Each side of a sliding door is pulled by a toothed belt. This part joins the belt to the door's arm; two per robot, 2,000 a year.

The arm is an upright sheet with two M3 screws, one 15 mm above the other. The belt runs upright beside it, 9 mm wide, its centre 19.7 mm from the arm's inner face. Its smooth back lies 6.35 mm behind the screws' axes. A toothed jaw presses on the other side of the belt, with two M3 screws 16 mm apart, one on each side of it. A fixed post passes 17 mm in front of the belt's back. Past the belt, the cargo liner's wall stands 33 mm from the arm's inner face.

One belt may have to carry 110 N, when a guest pulls the shut door down at one side. The door moves slowly, indoors.

110 N at 19.7 mm is 2.2 N m, about 145 N on each of two M3 screws 15 mm apart, which they hold easily. A plain piece of bar is enough, and nothing needs milling.

Flat bar of 12.7 x 25.4 mm is sawn to 32 mm and no longer, as that leaves only 1 mm to the liner. Its 12.7 mm thickness puts the arm's screws in the middle when the belt lies on its face, and leaves 4.3 mm to the post. Its 25.4 mm height gives the belt a long flat to lie on and spreads the arm's screws.

The end against the arm has two blind M3 threads, 8 deep. Two more M3 threads go right through for the jaw, 11.7 and 27.7 mm from that end, so the belt passes between the screws with 2 mm to spare on each side. They lie at mid-height, between the blind holes, and don't meet them. 6061-T6 holds these threads without inserts. All four are drilled and tapped in one jig.

The part in build123d (millimetres):

```python
"""Belt block."""

from build123d import *

SIDES = (-1, 1)
UP = (0, 0, 1)
BACK = (0, 1, 0)
RIGHT = (1, 0, 0)
LEFT = (-1, 0, 0)
BAR_T = 12.7
BAR_W = 25.4
PITCH = {3: 0.5, 4: 0.7, 5: 0.8, 6: 1.0}  # ISO metric coarse
BLIND = {3: 8, 4: 10}  # depth of blind threads
HEIGHT = 1000
POST_OUT = 175
RAIL_H = 13
YOKE_X = POST_OUT + RAIL_H
BELT_X = 168.3
GRIP_L, GRIP_PITCH, JAW_PITCH = 32, 15, 16


def block(x, y, z):
    return Solid.make_box(*(abs(b - a) for a, b in (x, y, z)), Plane((min(x), min(y), min(z))))


def pin(start, way, d, length):
    return Solid.make_cylinder(d / 2, length, Plane(start, z_dir=way))


def tapped(mouth, way, d, deep):
    """A blind tapped hole, drilled three pitches deeper than its thread."""
    return pin(mouth, way, d, deep).fuse(pin(mouth, way, d - PITCH[d], deep + 3 * PITCH[d]))


def holes(points, d, axis="z", span=(-HEIGHT, HEIGHT)):
    """Tool bodies for a pattern of holes along an axis."""
    start = {"x": lambda u, v: (span[0], u, v), "y": lambda u, v: (u, span[0], v), "z": lambda u, v: (u, v, span[0])}[axis]
    return [pin(start(u, v), {"x": RIGHT, "y": BACK, "z": UP}[axis], d, span[1] - span[0]) for u, v in points]


with BuildPart() as grip:
    add(block((-GRIP_L, 0), (-BAR_T, 0), (-BAR_W / 2, BAR_W / 2)))
    add([tapped((0, -BAR_T / 2, e * GRIP_PITCH / 2), LEFT, 3, BLIND[3]) for e in SIDES], mode=Mode.SUBTRACT)
    add(holes([(BELT_X - YOKE_X + e * JAW_PITCH / 2, 0) for e in SIDES], 3, "y"), mode=Mode.SUBTRACT)

result = grip.part
```
